The wearer of an electronic knee changes its lithium cell by hand. This part receives the cell in the aluminium frame and keeps water from the electronics behind it.

Heights are from the mouth, downward.
- Frame's well: 11.6 x 30.2 mm, corners 5.1 mm, 43.7 mm deep; the part is bonded in.
- Cell: 7.4 x 26 x 36 mm, top at 3.2 mm. Its front face has a groove 1.9 mm wide and 1.75 mm deep, 8 mm left of the middle. It must go in one way only.
- Three spring contacts, 1.9 mm bodies, 3.5 mm apart, under the cell, bonded in with epoxy that seals their holes; tails and wires need 2 mm below.
- The cap's gasket, 9.0 x 27.6 mm free, corners 3.8 mm, seals inside at 1.8 mm.
- -5 to 45 C, brief immersion; must not feed a fire.
- 1,500 a year.

A deep, thin, sealed cup with a key inside is a moulding, and 1,500 a year carry a simple two-part tool. PC-ABS of V0 grade suits a part round a lithium cell.

The outside is 11.4 x 30 mm at the mouth, which leaves 0.1 mm all round for sealant. Walls and floor are 1.4 mm. Half a degree of draft inside and out lets the deep core leave, and the cell still has about 0.25 mm each side at the bottom.

A rib 0.8 mm wide at its top reaches 1.2 mm into the cell's groove, so a reversed cell stops at the rib. Its draft brings it to 1.4 mm wide and 1.5 mm deep in the groove at the cell's bottom, where about 0.24 mm of play is left. The mouth is bevelled over its first millimetre to lead the gasket in; below that the pocket squeezes it by 0.2 mm a side.

Two feet, 2.5 mm high, stand on the well's floor and make room for tails and wires. The core forms the three contact holes.

The part in CadQuery (millimetres):

```python
"""Battery holder. It stands on two feet in the frame's well, bedded in sealant.

X points forward, Y to the wearer's left, Z up. z = 0 is at the knee axis; the mouth is at z = 13.
"""

import math
import cadquery as cq

SIDES = (-1, 1)


def tan(angle):
    return math.tan(math.radians(angle))


CELL_T = 7.4
CELL_L = 36
CELL_X = 18.6
HOLDER_T = 11.4
HOLDER_W = 30
HOLDER_CORNER = 5
HOLDER_TOP = 13
HOLDER_WALL = 1.4
HOLDER_DRAFT = 0.5
CELL_KEY_Y = 8
CELL_KEY_W = 0.8
CELL_KEY_IN = 1.2
CAP_PLUG = 3.2
CELL_TOP = HOLDER_TOP - CAP_PLUG
HOLDER_FLOOR = CELL_TOP - CELL_L - 0.6
HOLDER_FOOT = HOLDER_FLOOR - HOLDER_WALL
WELL_FLOOR = HOLDER_FOOT - 2.5
HOLDER_FEET = [(CELL_X, 10 * s) for s in SIDES]
CONTACT_D, CONTACT_YS = 2, (-3.5, 0, 3.5)


def holder_plan(inset, z):
    plan = (
        cq.Sketch()
        .rect(HOLDER_T - 2 * inset, HOLDER_W - 2 * inset)
        .vertices()
        .fillet(HOLDER_CORNER - inset)
        .reset()
    )
    return cq.Workplane("XY", origin=(CELL_X, 0, z)).placeSketch(plan)


def holder_pocket():
    pocket = holder_plan(HOLDER_WALL, HOLDER_TOP).extrude(HOLDER_FLOOR - HOLDER_TOP, taper=HOLDER_DRAFT)
    lead = holder_plan(HOLDER_WALL - 0.5, HOLDER_TOP).extrude(-1, taper=30)  # leads the gasket in
    # the key is widest at its foot
    spread = 2 * CELL_L * tan(HOLDER_DRAFT)
    key_x = CELL_X + CELL_T / 2 - CELL_KEY_IN + 3 / 2
    key = (
        cq.Workplane("XY", origin=(key_x, CELL_KEY_Y, CELL_TOP - 1 - CELL_L))
        .rect(3 + spread, CELL_KEY_W + spread)
        .extrude(CELL_L, taper=HOLDER_DRAFT)
    )
    return pocket.union(lead).cut(key)


feet = (
    cq.Workplane("XY", origin=(0, 0, HOLDER_FOOT))
    .pushPoints(HOLDER_FEET)
    .slot2D(6, HOLDER_WALL)
    .extrude(WELL_FLOOR - HOLDER_FOOT, taper=2)
)
contacts = (
    cq.Workplane("XY", origin=(0, 0, HOLDER_FOOT))
    .pushPoints([(CELL_X, c) for c in CONTACT_YS])
    .circle(CONTACT_D / 2)
    .extrude(HOLDER_WALL)
)

holder = (
    holder_plan(0, HOLDER_TOP)
    .extrude(HOLDER_FOOT - HOLDER_TOP, taper=HOLDER_DRAFT)
    .cut(holder_pocket())
    .union(feet)
    .cut(contacts)
)

result = holder
```
